The wearer's limb sits in a thin plastic socket inside a nylon prosthetic hand. Three of these fasteners hold the socket in, and each is worn against the skin all day.

Distances run outward from the socket's inner face at the hole:
- the socket wall is 1.6 mm thick, with a 4.1 mm hole;
- after a 0.3 mm gap, the hand has a 4.0 mm hole from 1.9 to 3.3 mm;
- an M2.5 screw comes from outside, and its tip reaches in to 1.3 mm.

On the skin side the socket has a flat-bottomed hollow 6.6 mm wide and about 0.6 mm deep, and a smooth head may reach 0.8 mm above its floor. No sharp edge, thread or screw end may touch the skin. Nobody can hold the part from inside while the screw is tightened. Take the whole 60 N of a carried bag on any one of them. We need 1,200 a year, proof against sweat.

Skin on one side and a screw from the other call for a blind sleeve nut. Its closed face is smooth, 6.2 mm across with a 0.2 mm edge chamfer, and the 0.7 mm flange lies in the socket's hollow, about level with the surface round it.

The barrel reaches 3.3 mm, through the socket and to the end of the hand's 4.0 mm hole. It is knurled to 4.08 mm, so it passes the socket's 4.1 mm hole freely and then bites into the nylon. That stops it turning while the screw is driven.

The M2.5 thread runs from 0.5 mm outward, so the screw has 2 mm of grip and 0.8 mm to spare before the thread ends. A 0.5 mm floor closes the skin side. In shear the barrel has about 7 mm² inside the knurl, so 60 N is only 9 MPa.

I turn, knurl and tap it in one chucking from 316L stainless, then tumble it smooth and passivate it. 303 cuts more cleanly at this size, but the sulphur that helps it cut also lets sweat pit it and draw out nickel, so in 303 the nut would not be proof against sweat. 316L hardens as it is cut, so it needs sharp tools and slower tapping. The nut's nickel release against skin still has to be tested.

The model, in CadQuery:

```python
"""Socket nut. Pressed from the inside through the socket into the hand; the skin meets only its smooth, closed face.

z runs outward from that face, so the socket's inner face at the hole is at z = 0.7.
Stainless steel 316L, tumbled and then passivated.
"""

import cadquery as cq

KNURL = 0.08
M2_5 = 2.5
NUT_D = 4
NUT_HEAD = 6.2
NUT_FLANGE = 0.7
NUT_LENGTH = 4
NUT_CORE, NUT_FLOOR, NUT_THREAD_END = 2.05, 0.5, 1.2
EDGE = 0.2
NUT_OUTLINE = [(0, 0), (NUT_HEAD / 2 - EDGE, 0), (NUT_HEAD / 2, EDGE), (NUT_HEAD / 2, NUT_FLANGE), ((NUT_D + KNURL) / 2, NUT_FLANGE), ((NUT_D + KNURL) / 2, NUT_LENGTH - EDGE),
               ((NUT_D + KNURL) / 2 - EDGE, NUT_LENGTH), (M2_5 / 2, NUT_LENGTH), (M2_5 / 2, NUT_THREAD_END), (NUT_CORE / 2, NUT_THREAD_END), (NUT_CORE / 2, NUT_FLOOR), (0, NUT_FLOOR)]

result = cq.Workplane("XZ").polyline(NUT_OUTLINE).close().revolve(360, (0, 0), (0, 1))
```
